- Purpose: carries the magnets of a tiny motor's rotor and closes their magnetic circuit.
- 80,000 a year.
- Datum: the shoulder of the aluminium bell that it is pressed against.
- Bell: a spigot 12.62 mm across and 1.2 mm long. Its last 0.6 mm is a comb, with a gap for each magnet.
- Magnets: twelve of alternating polarity, each 2.6 mm wide, 2.6 mm long and 0.031 g, bonded inside. Their backs lie on a 12.56 mm circle, from 0.6 to 3.2 mm below the shoulder, and give about 1.0 T.
- The motor's fixed foot begins 5.7 mm below the shoulder.
- Speed: up to 84,000 rpm, in dry air.

Magnetic flux sets the wall. Half of each magnet's flux turns each way into the ring: 1.3 x 2.6 mm at 1.0 T. A ring 0.6 mm thick and 3.4 mm long carries it at 1.7 T, which mild steel can do. A thicker ring would add mass at the rim.

Strength is enough. The press loads the ring most: 0.02 mm on 12.6 mm would cause 330 MPa of hoop stress if the spigot did not give. S235 yields at 235 MPa, so the ring's pressed end may stretch a little, but about 0.014 mm of the press remains. At 84,000 rpm the ring's own mass causes about 26 MPa of hoop stress and the twelve magnets, at 14 N each, another 13. That widens the ring by only 0.002 mm, so it still grips.

The bore is 12.60 mm, which gives a 0.02 mm press on the spigot and 0.02 mm all round for the magnets' glue. A 0.1 mm chamfer starts the press. The outside is 13.8 mm. The ring ends 0.2 mm beyond the magnets.

It is turned from S235 tube, inside and outside in one chucking, so that the wall is even and adds little imbalance. Blackening protects it.

The part in CadQuery (millimetres):

```python
"""Flux ring. The bell's shoulder is at z = 7.5, and the magnets lie below it."""

import cadquery as cq

LEAD_STEP = 0.1
FLUX_D = 13.8
FLUX_BORE = 12.6
FLUX_FROM = 4.1
FLUX_TO = 7.5


def turned(profile):
    """A solid of revolution about z from (radius, z) points."""
    return cq.Workplane("XZ").polyline(profile).close().revolve(360, (0, 0), (0, 1))


def make_flux_ring():
    bore = FLUX_BORE / 2
    return turned([(bore, FLUX_FROM), (FLUX_D / 2, FLUX_FROM), (FLUX_D / 2, FLUX_TO), (bore + LEAD_STEP, FLUX_TO), (bore, FLUX_TO - LEAD_STEP)])


result = make_flux_ring()
```
